The needles of a battery welder need a guard in front: a cross bar carried by an arm on each side of the head. You have the arm.

It fits against the side of the head's bottom plate, which is 10 mm thick. From the plate's lower front edge, there are M3 threads 5 and 25 behind, both 5 up. The bar's end has an M3 thread 5 behind and 45 below. The needles stand 20 behind that edge, with their tips 71 below, and the operator watches them from the side too. Stay at least 10 above the tips.

Charged cells lie underneath, and weld spatter flies. The arm must neither conduct nor melt. A pack pushed against the bar gives 50 N toward the rear, shared by two arms. 400 a year.

Phenolic laminate insulates and doesn't melt under spatter, as a thermoplastic would. A 3 mm sheet, drilled and cut out on a router, needs no tooling.

The arm is an L. A tab 31 long and 10 high lies on the plate's side and takes both screws. From its front a leg only 10 wide goes down 58, so the needles behind it stay in view. It ends 13 above the tips.

The push bends the leg where it leaves the plate. With 25 N at a lever of 45, a section 10 deep and 3 thick sees 25 x 45 / 50 = 23 MPa, which the laminate stands. The two tab screws, 20 apart, hold the arm from turning.

All corners have a radius of 3, also the inner one, where a sharp corner would start a crack. The three holes are 3.4 mm.

The part in FreeCAD (millimetres):

```python
"""Guard arm, drawn flat: x points to the rear and y up. The origin is the plate's lower rear edge, 64 behind its lower front edge."""

import FreeCAD as App
import Part
from FreeCAD import Vector

CLEAR = {3: 3.4, 4: 4.5, 5: 5.5, 6: 6.6, 8: 9}
BEAM_Y = 20
DOVE_T = 28
SLIDE_T = 24
GROOVE_DEPTH = 11
SLIDE_Y = BEAM_Y - DOVE_T + GROOVE_DEPTH
SLIDE_FRONT = SLIDE_Y - SLIDE_T
Z_RAIL_SEAT = 1
Z_BLOCK = dict(w=32, h=16, gap=4, length=42.1, steel=26.7, along=20, across=25, thread=3, deep=4)
CARRIAGE_T = 47
CARRIAGE_Y = SLIDE_FRONT + Z_RAIL_SEAT - Z_BLOCK["h"]
INSULATOR = (84, 10, 101)
INSULATOR_Y = CARRIAGE_Y - CARRIAGE_T
BODY_Z = 910
BODY_Y = INSULATOR_Y - INSULATOR[1]
BOTTOM_D = 64
BOTTOM_T = 10
BOTTOM_Z = BODY_Z - BOTTOM_T
GUARD_T, GUARD_Z, GUARD_BAR, GUARD_BAR_Z, GUARD_SCREW_Y, GUARD_TAB = 3, 842, (10, 8), 851, (-39, -59), 31
GUARD_BAR_Y = BODY_Y - BOTTOM_D + GUARD_BAR[0] / 2
GUARD_ARM_HOLES = [(y, BOTTOM_T / 2) for y in GUARD_SCREW_Y] + [(GUARD_BAR_Y - BODY_Y, GUARD_BAR_Z + GUARD_BAR[1] / 2 - BOTTOM_Z)]

front, leg, low = -BOTTOM_D, GUARD_BAR[0] - BOTTOM_D, GUARD_Z - BOTTOM_Z
points = [(front, low), (leg, low), (leg, 0), (front + GUARD_TAB, 0), (front + GUARD_TAB, BOTTOM_T), (front, BOTTOM_T)]
outline = Part.makePolygon([Vector(x, y, 0) for x, y in points + points[:1]])
piece = Part.Face(outline).extrude(Vector(0, 0, GUARD_T))
corners = [e for e in piece.Edges if abs(e.CenterOfMass.z - GUARD_T / 2) < 1e-6]
piece = piece.makeFillet(3, corners)
for x, y in GUARD_ARM_HOLES:
    piece = piece.cut(Part.makeCylinder(CLEAR[3] / 2, GUARD_T + 2, Vector(x, y, -1)))

result = piece
Part.show(result)
```
